- Datum: middle of the brush roller; y forward from its axis, z from the floor, x right; mm.
- Covers the roller of a floor robot from below, keeps rugs and cords out, lets crumbs in. The owner takes it off by hand.
- Roller: radius 20.8, axis z 20, 150 long; blades notched 4 wide at x ±26.
- Tray above: underside z 4.5, in front recessed to z 8.1 between x ±64.3; tunnel radius 21.5, x −83.7 to 79, and from its left end a pocket for the bearing block, 13.3 wide and open below, to x −94.8. Ledges 14 wide, 24.5 from the axis, tops z 17: x ±55 behind, x ±71 in front.
- Left bearing block, loose: x −79 to −88.5, underside z 13.5. To be held up and endwise.
- Rubber wiper behind the mouth, foot 8 × 0.8.
- Opening in the robot's floor, z 9 to 12: x ±98, y −28.8 to 29. Below z 9 free from y −32.
- Slides over rugs and 20 mm sills; the tray lifts, about 3 N.
- 100,000 a year.

The guard is a flat frame, 194 × 54 mm and 2 mm thick, with a 30 mm mouth. ABS is cheap and springy enough for snaps.

A plain front bar 2.5 mm above the floor would push crumbs along. Between x ±62 the bar arches up to 6 mm and leaves three gateways. At both sides of them, ramps reach 7 mm ahead of the frame and lift the tray over edges. Behind the mouth a scoop leads dirt up to the tunnel's wall. Solid, it would be up to 4.4 mm thick on a 2 mm frame, so it would sink and could bow the frame. It is therefore cored from below, to walls of 1.5 to 2 mm, and at most 3 mm where they meet. Two webs, 2.6 mm wide, keep the wires' beds whole. The wiper's foot covers the core and is glued on both sides of it, on 1.4 mm in front and at least 2.4 mm behind.

Two 1 mm wires cross the mouth at x ±26, in line with the notches in the blades, and keep cords out. They lie in beds under the frame.

Four snap arms, 10 mm wide, catch the ledges by 0.7 mm. Their 45 degree ramps release when pulled, at an estimated 11 N each, still to be tested. Windows under the hooks let the mould form them without slides.

At the left end one upright carries the bearing block and a taller one stops it endwise. Small lugs centre the frame in the tunnel.

The part in FreeCAD (millimetres):

```python
"""Roller guard."""

import math

import FreeCAD as App
import Part
from FreeCAD import Vector

WALL = 2
DRAFT, SHUT_OFF = 0.6, 3  # lean of the walls, and of the edges along which the mould's halves meet
ROLLER_R = 20
ROLLER_HALF = 75
BLOCK_W = 13
BLOCK_X = -79
BLOCK_L = 9.5
TUNNEL_R = 21.5
TUNNEL_LEFT = -83.3
TUNNEL_RIGHT = 79
TRAY_LOW = 4.5
FLOAT_Z = 17
CATCHES, CATCH_W, CATCH_OUT, CATCH_RAMP = [(55, -1), (-55, -1), (71, 1), (-71, 1)], 14, 1, 0.8
GUARD_HALF, GUARD_W, MOUTH_W, GUARD_WIRE_X = 97, 54, 30, 26
RAMP_L, RAMP_Z, CRUMB_HALF, CRUMB_Z, BAR_Y, SCOOP_Z = 7, 6.2, 62, 6, 17.5, 10  # ramps in front, an arch for crumbs between them, a scoop behind


def pair(*places):
    """The places on the right, each followed by its twin on the left."""
    return [(side * x, y) for x, y in places for side in (1, -1)]


def pads(length, width, *places):
    """Rectangles (x0, x1, y0, y1) about their middles; a place is x, y."""
    return [(x - length / 2, x + length / 2, y - width / 2, y + width / 2) for x, y in places or [(0, 0)]]


def span(x0, x1, y0, y1):
    return [(x0, x1, y0, y1)]


def both(rectangles):
    return rectangles + [(-x1, -x0, y0, y1) for x0, x1, y0, y1 in rectangles]


def prism(rectangles, start, end, angle=DRAFT):
    """Solids on rectangles, from height start to end. They narrow toward the end by the draft angle."""
    inset = (end - start) * math.tan(math.radians(angle))
    solids = []
    for x0, x1, y0, y1 in rectangles:
        # a wedge narrows along its y axis, which is then turned up
        wedge = Part.makeWedge(x0, start, -y1, -y1 + inset, x0 + inset,
                               x1, end, -y0, -y0 - inset, x1 - inset)
        solids.append(wedge.rotated(Vector(0, 0, 0), Vector(1, 0, 0), 90))
    return Part.makeCompound(solids)


def along_x(points, start, end):
    """A solid on an outline of y, z points."""
    corners = [Vector(start, y, z) for y, z in points]
    return Part.Face(Part.makePolygon(corners + corners[:1])).extrude(Vector(end - start, 0, 0))


def rounded_plate(length, width, radius):
    box = Part.makeBox(length, width, WALL, Vector(-length / 2, -width / 2, low))
    return box.makeFillet(radius, [e for e in box.Edges if e.BoundBox.ZLength > WALL / 2])


def catch_places(out):
    return [(x, side * out) for x, side in CATCHES]


def guard_windows():
    """Behind the snap arms."""
    return pads(CATCH_W - 4, 2.6, *catch_places(TUNNEL_R + WALL + CATCH_OUT + 0.25 - 1.3))


def wire_beds():
    return pads(1.05, MOUTH_W + 12.2, *pair((GUARD_WIRE_X, 0)))


low, arm, nose = TRAY_LOW - WALL, TUNNEL_R + WALL + CATCH_OUT + 0.25, FLOAT_Z + CATCH_RAMP
mouth, front, bar_top, scoop_half = MOUTH_W / 2, GUARD_W / 2, CRUMB_Z + WALL, ROLLER_HALF + 0.8

guard = rounded_plate(2 * GUARD_HALF, GUARD_W, 3)
guard = guard.cut(rounded_plate(2 * (ROLLER_HALF + 2.8), MOUTH_W, 2))
guard = guard.cut(prism(span(-CRUMB_HALF, CRUMB_HALF, 0, front), low, TRAY_LOW, 0))

# the front bar arches over three ways for crumbs, between skids that carry the wires
bar = along_x([(mouth, low), (front, low), (front, TRAY_LOW), (front - 0.1, bar_top), (BAR_Y, bar_top), (BAR_Y, CRUMB_Z), (mouth, TRAY_LOW)], -CRUMB_HALF - WALL, CRUMB_HALF + WALL)
bar = bar.common(prism(pads(2 * (CRUMB_HALF + WALL), 80), low, 30))
bar = bar.cut(along_x([(front - 5, low), (front + 1, low), (front + 1, CRUMB_Z + 1.3)], -CRUMB_HALF, CRUMB_HALF))
bar = bar.cut(prism(span(2 - GUARD_WIRE_X, GUARD_WIRE_X - 2, 0, 40) + both(span(GUARD_WIRE_X + 2, CRUMB_HALF, 0, 40)), low, CRUMB_Z))
guard = guard.fuse(bar).removeSplitter()

ramp = [(front, low), (front + RAMP_L, RAMP_Z), (front + RAMP_L, RAMP_Z + 1.1), (front, TRAY_LOW)]
for x0, x1 in [(CRUMB_HALF, GUARD_HALF - 3), (3 - GUARD_HALF, -CRUMB_HALF)]:
    guard = guard.fuse(along_x(ramp, x0, x1))
guard = guard.removeSplitter()

guard = guard.fuse(prism(span(-scoop_half, scoop_half, 0.35 - TUNNEL_R, -mouth), TRAY_LOW, SCOOP_Z)).removeSplitter()  # scoop, from the mouth's edge up to the tunnel's wall
guard = guard.cut(along_x([(-mouth, low + 0.6), (-mouth, SCOOP_Z), (1.3 - TUNNEL_R, SCOOP_Z)], -scoop_half, scoop_half))
core = [(-mouth - 1.4, low), (-mouth - 4.2, low + 3.7), (-mouth - 4.6, low + 3.7), (-mouth - 4.7, low)]  # cores the scoop under the wiper's foot, between webs that carry the wires
rooms = span(1.3 - GUARD_WIRE_X, GUARD_WIRE_X - 1.3, -40, 0) + both(span(GUARD_WIRE_X + 1.3, scoop_half - WALL, -40, 0))
guard = guard.cut(along_x(core, -scoop_half, scoop_half).common(prism(rooms, low, SCOOP_Z)))

profile = [(arm, TRAY_LOW), (arm + 1.6, TRAY_LOW), (arm + 1.2, nose + 2.8), (arm + 0.2, nose + 2.8), (arm - 0.95, nose + 0.4), (arm - 0.95, nose), (arm - 0.95 + CATCH_RAMP, FLOAT_Z)]
for x, side in CATCHES:  # snap arms; their 45 degree ramps let go at about 11 N each
    hook = along_x([(side * y, z) for y, z in profile], x - 10, x + 10)
    guard = guard.fuse(hook.common(prism(pads(CATCH_W - 4, 80, (x, 0)), TRAY_LOW, 30, SHUT_OFF)))
guard = guard.cut(prism(guard_windows(), low, TRAY_LOW, 0))

guard = guard.fuse(prism(span(BLOCK_X - BLOCK_L + 1, BLOCK_X - BLOCK_L + 3, -5.5, 5.5), TRAY_LOW, ROLLER_R - BLOCK_W / 2))  # holds the bearing block up
guard = guard.fuse(prism(span(BLOCK_X - BLOCK_L - 2.2, BLOCK_X - BLOCK_L - 0.1, -5.5, 5.5), TRAY_LOW, ROLLER_R))  # and stops it endwise, which keeps the roller on its drive at the right end
guard = guard.fuse(prism(pads(1.4, 6, *[(x, side * (TUNNEL_R - 3.1)) for x in (TUNNEL_LEFT + 0.5, TUNNEL_RIGHT - 0.9) for side in (1, -1)]), TRAY_LOW, TRAY_LOW + 3, 0))  # lugs that locate it in the tunnel
guard = guard.cut(prism(wire_beds(), low, low + 1.05, 0))

result = guard.removeSplitter()
Part.show(result)
```
